- Bearing for one end of a small worm shaft that swings a robotic thumb.
- Shaft: 3.5 mm nominal, 3.48 actual, stainless, up to about 420 rpm in short runs.
- The aluminium housing has two lugs with facing sides 13.8 mm apart. The worm between them is 12.7 mm long, and its ends must run against the bearings with 0.05 mm of play each.
- One lug is 2.5 mm thick. The other also holds the motor's M5.5 × 0.5 thread on the same axis. Both are bored in one pass through that thread.
- Thrust up to 38 N either way in normal use, when the thumb is pressed sideways; about 14 N radially.
- A sideways knock of 50 N on the thumb's tip, about 50 mm from the swing's axis, reaches the worm through a wheel of 10.5 mm pitch radius: 50 × 50 / 10.5 = about 240 N of thrust either way, and about 90 N radially, with the shaft at rest.
- Greased at assembly, indoors.
- Needed: 60 a year.

Thrust and radial load meet at the same spot, so a flanged plain bush does both jobs where a ball bearing would need more room. I turn it from phosphor bronze, which runs well on stainless steel with grease.

The bore has to pass the core of the M5.5 × 0.5 thread, which is 5.0 mm. That fixes the outside at 5 mm, with 0.02 mm of press. The inside is 3.52 mm, 0.04 over the shaft, and the wall about 0.75 mm.

The lugs leave 13.8 − 12.7 = 1.1 mm beside the worm. Less the play, that makes each flange 0.5 mm thick. At 6 mm across, the flange offers 18.5 mm² to the worm's end, so 38 N presses with 2 MPa. The 240 N of a knock press with 13 MPa, which phosphor bronze stands easily at rest. Behind the flange, the 8.6 mm² outside the 5 mm bore press on the lug with 28 MPa at most, which its aluminium stands too.

The body is 2.5 mm long, as deep as the thinner lug. Its last 0.5 mm tapers, so that it starts straight when it is pressed in from between the lugs.

The model, in build123d:

```python
"""Worm bush."""

from build123d import *

BUSH_FLANGE_D = 6
BUSH_FLANGE_T = 0.5
WORM_SHAFT_D = 3.5
WORM_BUSH_D = 5
WORM_BUSH_L = 2.5
PRESS = 0.02
SLIP = 0.02


def outline(points, plane=Plane.XY, radius=0):
    with BuildSketch(plane) as sketch:
        Polygon(*points, align=None)
        if radius:
            fillet(sketch.vertices(), radius)
    return sketch.sketch


def half_section(profile):
    """A turned piece's outline, as (radius, z)."""
    return outline(profile, Plane.XZ)


def bush_profile(d, length, flange=BUSH_FLANGE_D):
    return [(flange / 2, -BUSH_FLANGE_T), (flange / 2, 0), ((d + PRESS) / 2, 0), ((d + PRESS) / 2, length - 0.5), (d / 2 - 0.3, length)]


def turn(profile, bore=0):
    """Revolves an outside profile, given as (radius, z) with z rising, about a plain bore."""
    revolve(half_section([(bore / 2, profile[0][1]), *profile, (bore / 2, profile[-1][1])]), Axis.Z)


WORM_BUSH, WORM_BUSH_BORE = bush_profile(WORM_BUSH_D, WORM_BUSH_L), WORM_SHAFT_D + SLIP
profile = WORM_BUSH
bore = WORM_BUSH_BORE

with BuildPart() as part:
    turn(profile, bore)

result = part.part
```
